Under the end of a robot's forearm, this housing holds the wrist's crossed roller bearing, 36 mm outside and 8 mm high with a split outer ring, and surrounds the toothed wheel that turns the gripper. From the wrist's axis and the bearing's underside as zero, the forearm's mounting face is at +20.5 mm; the wheel with its belt is 42.8 mm across from +12.5 to +19.5 mm, and the belt leaves it rearward to a 20-tooth pulley 47.5 mm away; a flat retaining ring with eight M3 screws at 22.5 mm radius closes the bearing from below. The forearm's lower cover has a 54.6 mm hole round the housing and reaches down only to +14.5 mm from 17 mm behind the axis forward, the belt pulls with 0.215 N m x 3 / 9.55 mm = 68 N, a 2.5 N plate hangs 167 mm from the axis, ethanol is wiped over the outside, and 150 a year are required.

The bearing's seat and both end faces must be true to one another, so I turn the housing from 6061 aluminium, then mill the belt's opening, and anodise it. The plate tilts it with 2.5 N × 167 mm = 0.42 N m.

Outside it is 54 mm across, which leaves 0.3 mm all round in the cover's hole. The 36 mm seat ends at a lip 3 mm thick with a 32 mm bore, which touches the outer ring only. The lower face stops 0.15 mm short of the bearing's underside. The retaining ring therefore presses on the bearing first and holds its split ring shut.

Above the lip the bore is 44 mm, 0.6 mm clear of the belt. The belt would meet this bore about 10 mm behind the axis, so from 8 mm rearward I mill an opening whose sides run parallel to the belt, 0.4 mm clear of it. Round the front the wall is 5 mm thick and takes six M2.5 screws over 200°.

The opening begins at +11.5 mm, 3 mm below the cover's edge beside it. Cut across the housing's whole width, it would leave a slit 3 mm high on each side from 8 to 17 mm behind the axis, where a wipe with ethanol could wet the belt. The opening is therefore only as wide as the belt needs, and the wipe meets the housing's wall there. This wall is still 2.5 mm thick at 17 mm behind the axis, and ends 3.5 mm further back, behind the edge of the cover's deeper part. The opening's top stays open until the housing is screwed to the forearm, so the belt can be laid in from above.

The part in OpenSCAD (millimetres):

```openscad
// Wrist collar.

$fn = 96;

FORE_Z = 399;
WRIST_Z = 373.5;
BEARING_D = 36;
BEARING_H = 8;
NIP = 0.15;  // the outer ring stands so far out of its seat, for the retainer to press it shut
WRIST_TEETH_Z = 12.5;
COLLAR_D = 54;
FORE_SOLE = -5;
eps = 0.01;

function polar(r, angles) = [for (a = angles) [r * cos(a), r * sin(a)]];

RETAINER_HOLES = polar(22.5, [0:45:315]);
COLLAR_HOLES = polar(24.5, [-100:40:100]);

module belt_way() {  // its sides run parallel to the belt, 0.4 clear of it, and leave a wall against the wipe
    translate([0, 0, WRIST_TEETH_Z - 1])
        linear_extrude(height = COLLAR_H + eps - (WRIST_TEETH_Z - 1))
            polygon([[-5, -21.25], [-5, 21.25], [-30, 15.3], [-30, -15.3]]);
}

module holes(points, d, start, end) {
    for (p = points)
        translate([p[0], p[1], start])
            cylinder(d = d, h = end - start);
}

COLLAR_H = FORE_Z + FORE_SOLE - WRIST_Z;
WRIST_COLLAR = [
    [BEARING_D / 2 + 0.3, NIP],
    [COLLAR_D / 2, NIP],
    [COLLAR_D / 2, COLLAR_H],
    [22, COLLAR_H],
    [22, 11],
    [16, 11],
    [16, BEARING_H],
    [BEARING_D / 2, BEARING_H],
    [BEARING_D / 2, NIP + 0.3]
];

module collar() {
    difference() {
        rotate_extrude()
            polygon(WRIST_COLLAR);
        belt_way();
        holes(RETAINER_HOLES, 3, 0, 7);
        holes(RETAINER_HOLES, 2.5, 0, 8.5);
        holes(COLLAR_HOLES, 2.5, COLLAR_H - 7, COLLAR_H + eps);
        holes(COLLAR_HOLES, 2.05, COLLAR_H - 8.5, COLLAR_H + eps);
    }
}

collar();
```
